- Two of these meet face to face at every break of a three-pole load switch. They make, carry and interrupt 80 A at 415 V, and must not weld at 1.5 kA for one second.
- One sits on a fixed copper strip 10.4 mm wide, its partner on a moving strip 13 mm wide. The centre lies 3.5 mm from the free end of either strip.
- With the switch open, the two copper faces stand 6 mm apart. At least 4 mm of air must remain between the tips.
- A spring presses them together with 14 N. It can follow 1.2 mm of wear, shared by the pair.
- The arc burns on these faces at each opening.
- Twelve per switch, 600,000 a year.

The arc needs a face that resists welding and erosion, while the rest of the path can stay copper. A small silver-nickel disc does this and puts the costly alloy only where the arc burns. At 600,000 a year it is pressed from powder and sintered, with no waste from cutting.

- **Diameter, 6 mm:** it leaves a 0.5 mm rim to the strip's end for brazing. The section is 28 mm², so 80 A gives 2.8 A/mm².
- **Thickness, 1 mm:** two tips take 2 of the 6 mm between the copper faces, which leaves the 4 mm gap. The spring's 1.2 mm allows each tip to lose 0.6 mm, and 0.4 mm of silver-nickel then still covers the copper.
- **Flat on both sides:** the same disc fits fixed and moving strips and needs no turning to an angle. The working face has a 0.3 mm chamfer.

Welding at 1.5 kA and the life of the faces are to be tested.

CAD program (OpenSCAD, mm):

```openscad
// Contact tip.

$fn = 96;

TIP_D = 6;
TIP_T = 1;
CHAMFER = 0.3;

rotate_extrude()
    polygon([
        [0, 0],
        [TIP_D / 2, 0],
        [TIP_D / 2, TIP_T - CHAMFER],
        [TIP_D / 2 - CHAMFER, TIP_T],
        [0, TIP_T]
    ]);
```
